- Engine pod on the left arm of a toy that changes from helicopter to robot. It shows two air intakes ahead and two exhausts behind.
- Datum: floor under the rear axle, robot standing; x rearward, z up, "out" from the centre plane, in mm.
- Arm panel: flat at out 108 up to z 210.5, where its edge rolls inward; it ends at z 216. Screws arrive from inside at (x, z) = (-26, 206) and (6, 206).
- Wing: its top is at z 189.8 where it meets the panel, directly below.
- Rotor: behind x 8 a blade 15 wide stands at 45 degrees, pointing up and out from the centre plane at z 158. It may rest 6 degrees lower.
- Trim piece: sits on the pod's outer side, centred at (-26, 211). It has a 2.2 screw 12 ahead of centre and a 2.5 peg 12 behind.
- Knocked by furniture and hands; no working load.
- 100,000 a year.

The rotor sets the pod's height. At x 8 its top inner edge lies at out 108, z 233, which is 34.8 degrees up from the rotor's axis. The blade's half width adds 3.3 degrees there, so the edge just clears a blade resting at 39 degrees. The underside starts at z 190, just over the wing.

The pod is an ABS shell with 1.6 mm walls, open toward the arm panel. The panel closes it only up to z 210.5; above that the shell alone would stay open inward, over a gap about 22 mm high and 64 mm long. So it has a lid, a separate flat ABS plate 1.6 mm thick, moulded beside the pod in the same tool. The lid's corners lie at (x, z) = (-47.6, 209.5), (-47.6, 231.6), (-2, 232.5), (8, 230.5), (15.6, 226.9) and (15.6, 209.5). That leaves 0.1 to 0.2 mm to the walls for glue at the lid's outer face and up to 0.5 mm under the sloping top wall at its inner face, passes 0.7 mm above the bosses and laps the panel's flat by 1 mm. Four rests at the pod's end walls stop the lid at out 108.1, so that it can't hold the pod off the panel. It is glued to them and to the walls once the trim piece is screwed on, as it covers that screw. The pod draws outward. Intakes and exhausts look fore and aft, so side cores form them, and their hollows are real rather than painted. A 12 mm ring stands in each intake.

Two bosses inside meet the panel at out 108 and take 2.6 mm screws in 2 mm pilots, so none shows outside. The outer side, 135 mm out, has one clearance hole and one 2.7 mm peg hole for the trim piece, which is fitted before the pod goes on the arm.

The model, in build123d:

```python
"""Pod left."""

import math
from functools import cache
from build123d import *

PLAN, SIDE, FRONT = Plane.XY, Plane.XZ, Plane.YZ
WALL = 1.6
SEAM_W, SEAM_DEPTH = 0.8, 0.4  # the panel lines that are moulded into the skins
DRAFT, RIB_DRAFT = 1, 0.6  # upright walls lean by this
PILOT = 2
BOSS = 5.6
SMALL_CLEAR = 2.5
PILOT_DEPTH = 7.5
ARM_FACE = 108
POD = [(-62, 191, 232, 133), (-52, 190, 234, 135), (-2, 190, 235, 135), (8, 190.5, 233, 134), (19, 192, 228, 131)]  # x, bottom, top, out
POD_FRONT, POD_JETS, POD_JET_OUT, POD_SCREWS = (-61, -53), (202, 219.5), 120, [(-26, 206), (6, 206)]
POD_MOUTHS = [[(-131, 194, 8), (-110.5, 193, 2), (-110.5, 210, 2), (-131, 210, 2)], [(-131, 211.6, 2), (-110.5, 211.6, 2), (-110.5, 229.5, 2), (-131, 226.5, 8)]]
INSERT_AT, POD_SEAMS = (-26, 211), (-44, -12, 3)
LID_RESTS = [(-46.8, 212), (-46.8, 225), (14.8, 212), (14.8, 221)]  # posts at the end walls, under the lid that is glued in above the arm panel


def contour(corners, inset=0.0):
    """A closed outline through corners (u, v) or (u, v, radius), drawn inset further in."""
    points = [Vector(c[0], c[1]) for c in corners]
    sense = math.copysign(1, sum(a.cross(b).Z for a, b in zip(points, points[1:] + points[:1])))
    bends = []
    for k, corner in enumerate(corners):
        before, after = (points[k] - points[k - 1]).normalized(), (points[(k + 1) % len(points)] - points[k]).normalized()
        inward = Vector(-before.Y - after.Y, before.X + after.X) * (sense / (1 + before.dot(after)))
        tip, turn = points[k] + inward * inset, math.atan2(before.cross(after).Z, before.dot(after))
        if len(corner) == 2:
            bends.append([tip])
            continue
        radius = max(corner[2] - math.copysign(1, turn) * sense * inset, 0.2)
        reach, bulge = radius * math.tan(abs(turn) / 2), radius * (1 / math.cos(turn / 2) - 1)
        bends.append([tip - before * reach, tip + (after - before).normalized() * bulge, tip + after * reach])
    edges = []
    for bend, following in zip(bends, bends[1:] + bends[:1]):
        if len(bend) == 3:
            edges.append(Edge.make_three_point_arc(*bend))
        edges.append(Edge.make_line(bend[-1], following[0]))
    return Wire(edges)


def lofted(view, sections, inset=0.0):
    """A solid through sections (height, corners) or (height, corners, inset)."""
    wires = [view.offset(s[0]).location * contour(s[1], inset + sum(s[2:])) for s in sections]
    return Solid.make_loft(wires, ruled=True)


def taper(length, draft=DRAFT):
    return abs(length) * math.tan(math.radians(draft))


def prism(view, corners, start, end, draft=DRAFT, inset=0.0):
    """An outline extruded from start to end, narrowing by its draft."""
    return lofted(view, [(start, corners), (end, corners, taper(end - start, draft))], inset)


def peg(view, at, d, start, end, draft=RIB_DRAFT):
    """A round post or hole, d across at start."""
    base = Plane(view.from_local_coords((*at, start)), x_dir=view.x_dir, z_dir=view.z_dir * math.copysign(1, end - start))
    if draft:
        return Solid.make_cone(d / 2, d / 2 - taper(end - start, draft), abs(end - start), base)
    return Solid.make_cylinder(d / 2, abs(end - start), base)


def bore(view, at, d, start, end):
    return peg(view, at, d, start, end, 0)


def post(view, at, d, root, top):
    """A boss that is d across at its top and grows toward its root."""
    return peg(view, at, d + 2 * taper(top - root, RIB_DRAFT), root, top)


def pilot(view, at, d, mouth, bottom):
    """A blind hole with a lead-in."""
    step = math.copysign(0.3, bottom - mouth)
    return peg(view, at, d + 0.6, mouth, mouth + step, 45) + peg(view, at, d, mouth + step, bottom)


def rect(u0, u1, v0, v1, *radius):
    return [(u0, v0, *radius), (u1, v0, *radius), (u1, v1, *radius), (u0, v1, *radius)]


def seams(view, outlines, start, end, floor):
    """Grooves and sunk panels: what lies within the outlines, outside the body floor."""
    return [prism(view, outline, start, end, 0) - floor for outline in outlines]


def cut(solids):
    add(solids, mode=Mode.SUBTRACT)


def pod_skin(inset):
    def section(low, high, out):
        rim = ARM_FACE - 3 * bool(inset)
        return [(-rim, low), (-out, low + 1, 11), (-out, high - 4.5, 11), (-rim, high)]

    ends = [(POD_FRONT[0], -ARM_FACE), (POD_FRONT[1], -140), (POD[-1][0] - 2, -140), (POD[-1][0] - 1, -ARM_FACE)]
    if inset:
        ends = [(POD_FRONT[1] + 5, -100), (POD_FRONT[1] + 6, -140), (POD[-1][0] - 4, -140), (POD[-1][0] - 3, -100)]
    return lofted(FRONT, [(x, section(*rest)) for x, *rest in POD], inset) & prism(PLAN, ends, 180, 240, 0)


def pod_intakes():
    return [prism(FRONT, mouth, POD[0][0], POD_FRONT[1] + 3.4, 2) for mouth in POD_MOUTHS]


@cache
def make_pod_left():
    """The engine pod: two intakes ahead and two nozzles behind."""
    floor, rear = POD_FRONT[1] + 3.4, POD[-1][0] - 2.5
    jets = [(-POD_JET_OUT, z) for z in POD_JETS]
    nozzles = [(-POD_JET_OUT + 1.5, z) for z in (201, 217)]
    with BuildPart() as pod:
        add(pod_skin(0))
        cut(seams(SIDE, [rect(x, x + SEAM_W, 212, 240) for x in POD_SEAMS], ARM_FACE + 1, 140, Pos(0, SEAM_DEPTH, -SEAM_DEPTH) * pod_skin(0)))
        # The lid is as thick as a wall, and its rests lie 0.1 deeper
        rests = [post(SIDE, at, 3, 140, ARM_FACE + WALL + 0.1) for at in LID_RESTS]
        cut([pod_skin(WALL) - [*[post(SIDE, at, BOSS, 140, ARM_FACE) for at in POD_SCREWS], *rests], *pod_intakes()])
        split(bisect_by=SIDE.offset(ARM_FACE))
        add([*[peg(FRONT, at, 12, floor + 0.5, floor - 4.5, 8) for at in jets], *[peg(FRONT, at, 14.5, rear, 29, 8) for at in nozzles]])
        cut([*[peg(FRONT, at, 8, floor - 4.5, floor, 8) for at in jets], *[peg(FRONT, at, 8.5, 29, rear + 1.5, 3) for at in nozzles],
             *[pilot(SIDE, at, PILOT, ARM_FACE, ARM_FACE + PILOT_DEPTH) for at in POD_SCREWS],
             bore(SIDE, (INSERT_AT[0] - 12, INSERT_AT[1]), SMALL_CLEAR, 130, 140), bore(SIDE, (INSERT_AT[0] + 12, INSERT_AT[1]), 2.7, 130, 140)])
    return pod.part


result = make_pod_left()
```
